One pole's earthed tank: dry air at 0.9 MPa round live housings 310 across, at 650 kV impulse. The same part stands upright or rolled 30° either way. Millimetres, from the point on the axis midway between the bushings:

- **Front cover, 970:** spigot 400, twelve M12 on 464. It stays upright. The interrupter unit, 354 across, enters here.
- **Rear cover, 870:** spigot 500, twelve M16 on 560.
- **Crossbar, 480 x 100:** fitted from the rear against 840, four M12 at 436 x 56.
- **Two bushings:** axes start 540 either side and lean 11° outward. Face 742 up, spigot 330, twelve M12 on 412.
- **Transformer plates round these:** bore 446, seat 374 up, three M8 on 468.
- **Two saddles:** inner faces at 480 either side; M16 at radius 332, 30° either side of the lowest point. There, at the front, an M12 earth screw clamps a 40 x 10 earth bar to the tank's bare metal.
- **Gas port:** G1/4 underneath, 610 forward.

Outdoors, 900 a year.

Barrel, two leaning necks, seats and ribs have to be one gas-tight piece, and 900 a year pays for patterns. So it is sand cast in A356 round a core, machined at the joints and painted outside. The front rib's inner face stays bare, because the earth bar lies on it and paint would spoil the tank's bond to earth.

The barrel is 600 mm across. Near its ends the housings see 650 / (155 x ln(286/155)) = 6.8 kV/mm. The 12 mm wall carries 0.9 x 288 / 12 = 22 MPa. The neck openings interrupt that wall, so it thickens to 14 mm round them and the necks to 26 mm at their roots. I estimate 60 MPa there, to be tested.

The 400 mm front bore passes the interrupter unit with at least 23 mm all round. The 500 mm rear bore passes the crossbar, at most 490 mm from corner to corner.

Two ribs below are drilled every 30° to 60° either way, so the saddles' bolts and the earth screw find holes in all three positions. The front cover's bolts are also 30° apart, which keeps it upright.

The part in CadQuery (millimetres):

```python
"""Tank."""

from math import cos, radians, sin
import cadquery as cq

CLEARANCE = {4: 4.5, 5: 5.5, 6: 6.6, 8: 9, 10: 11, 12: 13.5, 16: 18, 20: 22}
G_QUARTER = 13.2
POLE_ROLL = 30
TANK_R, TANK_WALL, TANK_FRONT, TANK_SHOULDER, TANK_REAR, TANK_FLANGE = 300, 12, -970, -875, 870, 35
FRONT_R = 250
FRONT_BORE_R = 200
FRONT_BOLT_R = 232
REAR_BORE_R = 250
REAR_BOLT_R = 280
COVER_BOLTS = 12
RIB_AT, RIB_T, RIB_R, RIB_ROOT_R, RIB_BOLT_R, RIB_SPAN = 480, 20, 358, 308, 332, 136
LUG_X, LUG_T, CROSSBAR, CROSSBAR_AT, CROSSBAR_BOLTS = 195, 30, (480, 100, 20), 840, (218, 28)
PORT_AT, PORT_R, PORT_BOSS_R, EYE_SEAT, EYE_BOSS_R = -610, 312, 24, 326, 24
NECK_AT, NECK_LEAN, NECK_R, NECK_TOP, NECK_BLEND = 540, 11, 200, 742, 3
NECK_ROOT_WALL, NECK_ROOT_TAPER, BARREL_END_WALL, BARREL_TAPER = 26, (350, 400), 14, (280, 320)  # both walls thicken inward round the openings
NECK_FLANGE_R = 222
NECK_BORE_R = 165
NECK_BOLT_R = 206
NECK_BOLTS = 12
LEDGE_R, LEDGE_TOP, LEDGE_T = 245, 374, 25
CT_PLATE_T = 6
CT_SCREW_R = 234
CT_SCREWS = 3

X, Y, Z = cq.Vector(1, 0, 0), cq.Vector(0, 1, 0), cq.Vector(0, 0, 1)


def outline(points):
    """A closed outline; a third number rounds that corner, or, if negative, chamfers it."""
    corners = [point[:2] for point in points]
    sketch = cq.Sketch().polygon([*corners, corners[0]])
    for u, v, size in [point for point in points if len(point) == 3]:
        corner = sketch.reset().vertices(cq.selectors.NearestToPointSelector((u, v, 0)))
        sketch = corner.fillet(size) if size > 0 else corner.chamfer(-size)
    return sketch.reset()


def turn(profile, way=Z, at=(0, 0, 0)):
    """Revolves a profile of (radius, length) about the line from at along way."""
    plane = cq.Plane(origin=at, xDir=X, normal=X.cross(way))
    return cq.Workplane(plane).placeSketch(outline(profile)).revolve(360, (0, 0, 0), (0, 1, 0))


def neck_line(end):
    """The bushing's direction and foot. end is -1 at the front, 1 at the rear."""
    lean = radians(NECK_LEAN)
    return cq.Vector(0, end * sin(lean), cos(lean)), (0, end * NECK_AT, 0)


def neck_plane(end, height):
    """On a tank: z runs up the bushing, y toward the other one."""
    way, foot = neck_line(end)
    return cq.Workplane(cq.Plane(origin=foot, xDir=(-end, 0, 0), normal=way)).workplane(offset=height)


def across_y(y):
    return cq.Workplane("XZ", origin=(0, y, 0))


def tank_rib(section, end):
    """Under the tank. The section is (radius, length outward from the saddle's face)."""
    points = [(radius, end * (RIB_AT + y)) for radius, y in section]
    return (
        cq.Workplane("XY")
        .polyline(points)
        .close()
        .revolve(RIB_SPAN, (0, 0, 0), (0, 1, 0))
        .rotate((0, 0, 0), (0, 1, 0), 90 - RIB_SPAN / 2)
    )


def blend_necks(body, radius):
    """Where they meet the barrel."""
    return body.edges("%BSPLINE").fillet(radius)


def tank_outside():
    ledge_foot, step_top = LEDGE_TOP - LEDGE_T, LEDGE_TOP + CT_PLATE_T
    outside = turn([(0, TANK_FRONT), (FRONT_R, TANK_FRONT), (FRONT_R, TANK_FRONT + 15, 20), (TANK_R, TANK_SHOULDER, 150), (TANK_R, TANK_REAR), (0, TANK_REAR)], Y)
    for end in (-1, 1):
        outside = outside.union(turn(
            [(0, 100), (NECK_R, 100), (NECK_R, ledge_foot - LEDGE_R + NECK_R), (LEDGE_R, ledge_foot), (LEDGE_R, LEDGE_TOP), (NECK_FLANGE_R, LEDGE_TOP), (NECK_FLANGE_R, step_top),
             (NECK_R, step_top + 4, 6), (NECK_R, NECK_TOP - 60), (NECK_FLANGE_R, NECK_TOP - TANK_FLANGE), (NECK_FLANGE_R, NECK_TOP), (0, NECK_TOP)], *neck_line(end)))
    outside = blend_necks(outside, NECK_BLEND)
    rib = [(TANK_R - 2, 18), (RIB_ROOT_R, 6), (RIB_ROOT_R, 0), (RIB_R, 0), (RIB_R, -RIB_T), (RIB_ROOT_R, -RIB_T), (RIB_ROOT_R, -RIB_T - 6), (TANK_R - 2, -RIB_T - 18)]
    for end in (-1, 1):
        outside = outside.union(tank_rib(rib, end))
    for station in (PORT_AT, 0):  # the gas port, and a pad for the gate
        outside = outside.union(turn([(0, TANK_R - 10), (PORT_BOSS_R + 24, TANK_R - 10), (PORT_BOSS_R, PORT_R), (0, PORT_R)], -Z, (0, station, 0)))
    return outside.union(turn([(0, TANK_R - 10), (EYE_BOSS_R + 22, TANK_R - 10), (EYE_BOSS_R + 2, TANK_R + 4, 8), (EYE_BOSS_R, EYE_SEAT), (0, EYE_SEAT)]))


def tank_room():
    """What the gas fills, between the flanges and round the two lugs."""
    inside_r, neck_inside_r, front_inner, rear_inner = TANK_R - TANK_WALL, NECK_R - TANK_WALL, TANK_FRONT + TANK_FLANGE, TANK_REAR - TANK_FLANGE
    end_r, root_r, (thin, thick) = TANK_R - BARREL_END_WALL, NECK_R - NECK_ROOT_WALL, BARREL_TAPER
    room = turn([(0, TANK_FRONT), (FRONT_BORE_R, TANK_FRONT), (FRONT_BORE_R, front_inner, -5), (FRONT_R - 2, front_inner + 3, 10), (end_r, TANK_SHOULDER + 4, 134),
                 (end_r, -thick), (inside_r, -thin), (inside_r, thin), (end_r, thick),
                 (end_r, rear_inner - 10, -8), (REAR_BORE_R, rear_inner, -5), (REAR_BORE_R, TANK_REAR), (0, TANK_REAR)], Y)
    for end in (-1, 1):
        room = room.union(turn(
            [(0, 90), (root_r, 90), (root_r, NECK_ROOT_TAPER[0]), (neck_inside_r, NECK_ROOT_TAPER[1]),
             (neck_inside_r, NECK_TOP - 60), (NECK_BORE_R, NECK_TOP - TANK_FLANGE), (NECK_BORE_R, NECK_TOP), (0, NECK_TOP)], *neck_line(end)))
    room = blend_necks(room, NECK_BLEND + TANK_WALL)
    for end in (-1, 1):
        lug = cq.Workplane("XY").box(TANK_R - LUG_X, LUG_T, CROSSBAR[1])
        room = room.cut(lug.translate((end * (LUG_X + TANK_R) / 2, CROSSBAR_AT - LUG_T / 2, 0)))
    return room


tank = tank_outside().cut(tank_room())
for end in (-1, 1):
    tank = tank.cut(neck_plane(end, NECK_TOP).polarArray(NECK_BOLT_R, 15, 360, NECK_BOLTS).circle(12 / 2).extrude(-29))
    tank = tank.cut(neck_plane(end, LEDGE_TOP).polarArray(CT_SCREW_R, 90, 360, CT_SCREWS).circle(8 / 2).extrude(-18))
    # The ribs are drilled so that one tank stands upright or rolled to either side.
    tank = tank.cut(
        across_y(end * (RIB_AT - RIB_T))
        .polarArray(RIB_BOLT_R, 270 - 2 * POLE_ROLL, 4 * POLE_ROLL, 5)
        .circle(CLEARANCE[16] / 2)
        .extrude(-end * RIB_T)
    )
tank = tank.cut(across_y(CROSSBAR_AT).rarray(2 * CROSSBAR_BOLTS[0], 2 * CROSSBAR_BOLTS[1], 2, 2).circle(12 / 2).extrude(LUG_T))
tank = tank.cut(across_y(TANK_FRONT).polarArray(FRONT_BOLT_R, 15, 360, COVER_BOLTS).circle(12 / 2).extrude(-26))
tank = tank.cut(across_y(TANK_REAR).polarArray(REAR_BOLT_R, 15, 360, COVER_BOLTS).circle(16 / 2).extrude(31))
tank = tank.cut(cq.Workplane("XY", origin=(0, PORT_AT, -PORT_R)).circle(G_QUARTER / 2).extrude(30))
tank = tank.cut(cq.Workplane("XY", origin=(0, 0, EYE_SEAT)).circle(16 / 2).extrude(-28))  # for an eye that lifts the tank before its bushings are on

result = tank
```
